Each port of a small vacuum valve ends in a sealing piece that bites a copper gasket of Ø48.2 x 2 mm; ISO 3669 fixes its circular edge at Ø41.9 ±0.1 mm, 0.65 ±0.05 mm behind the joint face. Measured back from that same face, the valve's tube (Ø38.1 outside, 34.8 bore) ends at 4.8 mm and must join it vacuum-tight, and a loose bolt ring surrounds it with a Ø48.3 mm recess and pulls on it with a shoulder of bore 38.6 at 7.7 mm. The ring must turn freely until six M6 bolts draw it up, the joint holds 1e-9 mbar and is baked at 200 °C, and 4,000 are needed a year.

The piece must carry the bolt pull straight from shoulder to gasket. I turn it from 304L, which welds well, and cut the edge last so that nothing clamps on it.

Its rim is Ø48.15, so the ring turns with 0.15 mm of play. The edge has a 20° flank towards the rim and a 30° flank down to a floor 1.2 mm behind the face. The back lies at 7.7 mm, on the ring's shoulder.

A Ø38.35 socket, 2.9 mm deep, takes the tube's end with room for stock tolerance. The bore matches the tube at 34.8 mm, so the seam is in reach from inside. Between tube end and floor 3.6 mm of metal remains. The edge stands at radius 20.95, outside the socket's 19.18, so solid metal backs it all the way to the shoulder.

CAD program (build123d, mm):

```python
"""Flange insert. Knife edge of a DN40 CF flange; z = 0 is the face of the seated bolt ring."""

from math import radians, tan
from build123d import *

RIM = 0.5  # chamfer on the rim's back edge
BORE = 34.8
CF_RECESS = 48.3
CF_SETBACK = 7.7
KNIFE_D, KNIFE_TIP, KNIFE_FLOOR = 41.9, 0.65, 1.2  # every knife edge is cut with its floor: diameter +-0.1, tip +-0.05, Ra 0.8
KNIFE_OUTER, KNIFE_INNER = 20, 30  # flanks, to the face and to the axis
TUBE_SOCKET = 38.35
INSERT_D = CF_RECESS - 0.15
KNIFE_HEEL = KNIFE_TIP + (INSERT_D - KNIFE_D) / 2 * tan(radians(KNIFE_OUTER))
KNIFE_FOOT_D = KNIFE_D - 2 * (KNIFE_FLOOR - KNIFE_TIP) * tan(radians(KNIFE_INNER))
TUBE_SETBACK = 4.8
DOWN = (Align.CENTER, Align.CENTER, Align.MAX)


def rims(builder, d, *levels):
    """The circular edges of diameter d that lie at these levels."""
    circles = builder.edges().filter_by(GeomType.CIRCLE)
    return [e for e in circles if abs(2 * e.radius - d) < 1e-3 and any(abs(e.arc_center.Z - z) < 1e-3 for z in levels)]


with BuildPart() as insert:
    with BuildSketch(Plane.XZ):
        Polygon((BORE / 2, -CF_SETBACK), (INSERT_D / 2, -CF_SETBACK), (INSERT_D / 2, -KNIFE_HEEL),
                (KNIFE_D / 2, -KNIFE_TIP), (KNIFE_FOOT_D / 2, -KNIFE_FLOOR), (BORE / 2, -KNIFE_FLOOR), align=None)
    revolve(axis=Axis.Z)
    with Locations((0, 0, -TUBE_SETBACK)):
        Cylinder(TUBE_SOCKET / 2, CF_SETBACK, align=DOWN, mode=Mode.SUBTRACT)
    chamfer(rims(insert, INSERT_D, -CF_SETBACK), RIM)

result = insert.part
```
